A 30 mm anodised rod has to slide by hand through a square aluminium tube, 50 mm outside and 40 mm inside, and this part guides it at one end of the tube. Taking the tube's end as datum, a screw 5 mm in diameter comes through the middle of one side wall at 10 mm and stands 3 mm into the tube; it is there anyway and may be used. Each guide carries up to 200 N across the rod, works in wet and dust and at up to 70 °C, and must not jam, scratch the rod or come out with it; 600 a year.

Aluminium sliding on aluminium would gall, so the guide is acetal, which runs dry and takes up little water. The load is small: 200 N on 30 × 20 mm is 0.33 MPa.

Heat sets the clearances. A 40 mm acetal block grows about 0.2 mm over 50 °C, so the plug is 39.7 mm square in the 40 mm tube. The bore is 30.3 mm, loose enough for a gritty rod. That leaves 4.7 mm of wall at the thinnest place.

The plug goes 17 mm in, and a 50 mm square lip, 3 mm thick, covers the tube's end and stops it from sliding further. Against coming out, a 5.5 mm hole 10 mm from the lip takes the tip of the screw. The tip stays almost 2 mm away from the rod.

At this number it is milled from plate in two set-ups, with no mould to pay for.

The part in CadQuery (millimetres):

```python
"""Sleeve liner."""

import cadquery as cq

CLEAR = {3: 3.4, 4: 4.5, 5: 5.5, 6: 6.6, 8: 9, 10: 11, 12: 12.5}
ROD_D = 30
TUBE_PLAY = 0.3
SLEEVE_W, SLEEVE_WALL, SLEEVE_R, SLEEVE_L, SLEEVE_SCREWS, LINER_L, LINER_LIP = 50, 5, 2, 256, (-118, 0, 118), 17, 3


def slab(length, width, radius, start, end):
    """A block with rounded upright edges."""
    return (
        cq.Workplane("XY", origin=(0, 0, start))
        .rect(length, width)
        .extrude(end - start)
        .edges("|Z")
        .fillet(radius)
    )


LINER_W, LINER_BORE = SLEEVE_W - 2 * SLEEVE_WALL - TUBE_PLAY, ROD_D + TUBE_PLAY

# the tip of the screw through the tube's side wall pins the liner
liner_hole = (
    cq.Workplane("YZ", origin=(-LINER_W / 2, 0, SLEEVE_L / 2 - SLEEVE_SCREWS[-1]))
    .circle(CLEAR[5] / 2)
    .extrude(6)
)

liner = (
    slab(SLEEVE_W, SLEEVE_W, SLEEVE_R, -LINER_LIP, 0)
    .union(slab(LINER_W, LINER_W, SLEEVE_R, 0, LINER_L))
    .faces(">Z")
    .workplane(origin=(0, 0, 0))
    .hole(LINER_BORE)
    .cut(liner_hole)
)

result = liner
```
